- Needed: 2,000 a year, to keep the front ball bearing of a servo motor in its flange.
- Datum: the flange's inner face, flush with the back of the bearing; rearward is positive.
- Bearing 6205: outer ring 52 mm across; its free end face reaches in to 45 mm, where the shield begins.
- Flange: three 4.5 mm holes on a 61 mm circle. M4 screws come through from the motor's front and end 4.5 mm behind the datum.
- Room: a 79 mm pocket; the winding begins 10 mm behind the datum. A 31 mm shaft collar turns in the middle.
- The part goes onto the shaft before the bearing, and can't be reached from behind once the rotor is in the motor's body.
- Load: 500 N rearward on the shaft while a coupling is pushed on.
- Dry motor interior, warm.

Once the rotor is in, nobody can hold a nut behind this part, so it has to carry the threads itself. That decides the material: in 4 mm of S235 an M4 has a full diameter of thread, and 500 N is only 167 N per screw. The screws end half a millimetre past it, well short of the winding.

The shape is a flat ring, so it is laser-cut, then drilled and tapped in a jig and zinc-plated. The 46 mm bore leaves a 3 mm land on the bearing's outer ring, stays off the shield at 45 mm and clears the turning collar by 7.5 mm all round. The outside is 72 mm, which leaves 3.5 mm of metal outside the threads and 3.5 mm to the pocket's wall.

CAD program (CadQuery, mm):

```python
"""Bearing plate."""

import math
import cadquery as cq


def circle_of(diameter, count, first=0):
    turns = [math.radians(first + 360 * k / count) for k in range(count)]
    return [(diameter / 2 * math.cos(a), diameter / 2 * math.sin(a)) for a in turns]


PLATE_D, PLATE_BORE, PLATE_THICK = 72, 46, 4
PLATE_SCREWS = circle_of(61, 3, 90)
PLATE_HOLES = 4  # clamping screws, tapped through

plate = (
    cq.Workplane("XY")
    .circle(PLATE_D / 2)
    .circle(PLATE_BORE / 2)
    .extrude(PLATE_THICK)
    .faces(">Z")
    .workplane(origin=(0, 0, PLATE_THICK))
    .pushPoints(PLATE_SCREWS)
    .hole(PLATE_HOLES)
)

result = plate
```
